Needed 20 times a year: the shaft that turns an antenna about its roll axis and lets the antenna's coaxial lead, with an SMA plug 9.2 mm across its corners, pass through the middle. From the front face of the beam that houses it, counted rearward, two 25 × 47 × 12 bearings sit at 2 to 14 and 46 to 58 mm with a loose sleeve between them, then a worm wheel's hub, bore 25, to 117 mm, keyed 8 mm wide at 91 mm, and an M20 × 1 nut 9 high. In front, a face plate begins 6 mm before the beam, with a 60 mm recess 3 deep, four M5 screws on a 46 mm circle and, midway between two of them, a 6 mm dowel 22 mm off the axis; the antenna and a careless push make 150 N at 124 mm in front of the beam, and the drive's stops bear 45 N m.

The plug and the bearings squeeze the wall between them. A 12 mm bore passes the plug and leaves 2.5 mm under the 4 mm keyway. Counting only a tube of 17 by 12 mm there, 45 N m makes 62 MPa, which C45 carries easily.

At the front bearing, 150 N × 132 mm = 20 N m bends the 25 mm section with 14 MPa.

A flange in one piece with the shaft saves a joint in front of the bearings. It is 60 mm across and 8 thick, fits the face plate's recess, and runs 1 mm clear of the beam. Four M5 threads and a pressed dowel hold the plate. A 31 mm collar, 3 long, stops the front inner ring.

The shaft is turned, then ground 0.01 mm over along the bearings and 0.02 mm under for the hub. Both bore ends have a lead-in for the plug.

The model, in build123d:

```python
"""Roll shaft. z runs rearward along its axis; the beam's front face is at z = -63."""

import math
from build123d import *

LEAD_IN = 0.5
RELIEF = (2, 0.8)  # width and depth of the groove behind a thread, in pitches
SLIP = 0.02  # off the shaft where it slides into the hub, and off the flange in its recess
GRIP = 0.01  # on a journal that carries a bearing's inner ring (m5)
DOWEL, PRESS = 6, 0.02  # the hole is so much smaller in a piece that keeps a pin
X = Vector(1, 0, 0)
Z = Vector(0, 0, 1)


def polar(radius, angle):
    return radius * math.cos(math.radians(angle)), radius * math.sin(math.radians(angle))


def bolt_circle(diameter, count, start=45):
    return [polar(diameter / 2, start + k * 360 / count) for k in range(count)]


HEAD_BEARING = (25, 47, 12)  # 6005: bore, outside, width
SMALL_KEY = (8, 7, 25, 4)  # DIN 6885 A: width, height, length, depth in the shaft
HUB_NUT = (20, 1, 32, 9)  # thread, pitch, outside, height
UPRIGHT_T = 16
HEAD_SEAT = 14
BEAM_D = 60
COLLAR_D = 31
SHOULDER = UPRIGHT_T - HEAD_SEAT
ROLL_FLANGE_D, ROLL_FLANGE_T, ROLL_GAP, ROLL_BORE = 60, 8, 1, 12  # the bore passes an SMA plug
ROLL_HOLES, ROLL_DOWEL = bolt_circle(46, 4), (0, 22)
HUB_TOP = 54
HUB_KEY_Z = 28
BOX_T = 3
DOWN = (Align.CENTER, Align.CENTER, Align.MAX)


def at(origin, z=Z, x=None):
    """A place whose z axis, and x axis if it matters, point as given."""
    return Location(Plane(origin=origin, x_dir=x, z_dir=z))


def on(points, height, z=Z):
    """Places for holes in a level face."""
    return [at((x, y, height), z, X) for x, y in points]


def hole(d, depth):
    Cylinder(d / 2, depth, align=DOWN, mode=Mode.SUBTRACT)


def outline(corners):
    """A flat shape from its corners (x, y, radius), counter-clockwise."""
    with BuildSketch() as flat:
        Polygon(*[corner[:2] for corner in corners], align=None)
        for x, y, radius in corners:
            if radius:
                fillet(flat.vertices().sort_by_distance((x, y, 0))[0], radius)
    return flat.sketch


def stepped(start, steps, inside=False):
    """The (radius, z) line of a shaft or bore: steps are (diameter, z where it ends), and each edge has its lead-in."""
    way = -1 if inside else 1
    line = [(steps[0][0] / 2 - way * LEAD_IN, start), (steps[0][0] / 2, start + LEAD_IN)]
    for (d, z), (next_d, _) in zip(steps, steps[1:]):
        r, next_r = d / 2, next_d / 2
        if abs(next_r - r) <= LEAD_IN:
            line += [(r, z), (next_r, z + LEAD_IN)]
        elif way * (next_r - r) > 0:
            line += [(r, z), (next_r - way * LEAD_IN, z), (next_r, z + LEAD_IN)]
        else:
            line += [(r, z - LEAD_IN), (r - way * LEAD_IN, z), (next_r, z)]
    d, end = steps[-1]
    return line + [(d / 2, end - LEAD_IN), (d / 2 - way * LEAD_IN, end)]


def turned(outside, inside=None):
    """Revolves the section between two such lines about z."""
    inside = inside or [(0, outside[0][1]), (0, outside[-1][1])]
    revolve(Plane.XZ * outline([(r, z, 0) for r, z in outside + inside[::-1]]), Axis.Z)


def relief(m, pitch, start):
    """The run-out groove behind a thread."""
    with BuildSketch(Plane.XY.offset(start), mode=Mode.PRIVATE) as ring:
        Circle(m / 2)
        Circle(m / 2 - RELIEF[1] * pitch, mode=Mode.SUBTRACT)
    extrude(ring.sketch, amount=RELIEF[0] * pitch, mode=Mode.SUBTRACT)


def key_seat(key, shaft_d, z):
    """A closed keyway on the +x side of a shaft."""
    width, height, length, depth = key
    with BuildSketch(Plane.YZ.offset(shaft_d / 2 - depth), mode=Mode.PRIVATE) as slot:
        with Locations((0, z)):
            SlotOverall(length, width, rotation=90)
    extrude(slot.sketch, amount=height, mode=Mode.SUBTRACT)


JOURNAL = (-BOX_T - HEAD_SEAT, -BOX_T - HEAD_SEAT + HEAD_BEARING[2])
HUB_THREAD, HUB_END = HUB_TOP - 1, HUB_TOP + HUB_NUT[3] + 1
HUB_STEPS = [(HEAD_BEARING[0] + GRIP, JOURNAL[1]), (HEAD_BEARING[0] - SLIP, HUB_THREAD), (HUB_NUT[0], HUB_END)]
ROLL_FLANGE_BACK = -BOX_T - BEAM_D - ROLL_GAP
ROLL_FRONT = ROLL_FLANGE_BACK - ROLL_FLANGE_T
ROLL_JOURNAL = -BOX_T - BEAM_D + SHOULDER
ROLL_OUTSIDE = stepped(ROLL_FRONT, [(ROLL_FLANGE_D - SLIP, ROLL_FLANGE_BACK), (COLLAR_D, ROLL_JOURNAL)] + HUB_STEPS)
ROLL_INSIDE = stepped(ROLL_FRONT, [(ROLL_BORE, HUB_END)], True)

with BuildPart() as shaft:
    turned(ROLL_OUTSIDE, ROLL_INSIDE)
    relief(*HUB_NUT[:2], HUB_THREAD)
    key_seat(SMALL_KEY, HEAD_BEARING[0], HUB_KEY_Z)
    for d, places in ((5, ROLL_HOLES), (DOWEL - PRESS, [ROLL_DOWEL])):
        with Locations(*on(places, ROLL_FLANGE_BACK)):
            hole(d, ROLL_FLANGE_T)

result = shaft.part
```
